An obstacle sensor on a small drone looks ahead through this window, which should appear black yet pass 940 nm infrared and gather the beam of the diode behind it. It's glued into a recess 19 x 10.7 mm and 1.2 mm deep, with 1.7 mm corners; taking the centre of the recess floor as datum, a 4.4 mm hole opens 0.1 mm below it, and the tip of the 3 mm diode stands 0.4 mm behind it. In the middle of the recess's lower long side, a pocket 3.4 mm wide and 0.45 mm deep, which reaches 0.6 mm forward from the floor, takes the stub of the window's gate. Expect knocks in handling, dry air at 0 to 40 °C and 100,000 pieces a year.

Polycarbonate can be tinted so that it stops visible light and passes infrared, and it survives knocks. Moulding it in a polished tool gives the window and its lens in one shot.

The plate is 18.8 x 10.5 mm, which leaves 0.1 mm all round in the recess, and 1.2 mm thick so that it lies flush. Its back is flat for the glue. The gate belongs in the middle of the lower long edge, within 0.6 mm of the back, so that its stub lies in the pocket.

A dome in the middle stands 0.7 mm proud. With a radius of 3.8 mm and a refractive index of about 1.57 at 940 nm, its focal length is 3.8 / 0.57 = 6.7 mm. The diode is much closer than that, so the dome narrows the beam without making it parallel. It's 4.2 mm across, about as wide as the hole behind it.

A low ring, 0.35 mm high, surrounds the dome. The narrowed beam's reach is to be tested.

CAD program (CadQuery, mm):

```python
"""Head window. Black to the eye and clear to infrared, with a lens over the front emitter."""

import cadquery as cq

HEAD_WALL = 1.2
WINDOW_SIZE = (19, 10.7)

t = HEAD_WALL
window = (
    cq.Workplane("XY")
    .box(WINDOW_SIZE[0] - 0.2, WINDOW_SIZE[1] - 0.2, t, centered=(True, True, False))
    .edges("|Z")
    .fillet(1.6)
)
lens = (
    cq.Workplane("XZ")
    .moveTo(0, t + 0.7)
    .radiusArc((2.1, t + 0.05), 3.8)
    .lineTo(2.4, t + 0.35)
    .lineTo(2.8, t + 0.35)
    .lineTo(3.1, t)
    .lineTo(3.1, 0.5)
    .lineTo(0, 0.5)
    .close()
    .revolve(360, (0, 0, 0), (0, 1, 0))
)

result = window.union(lens)
```
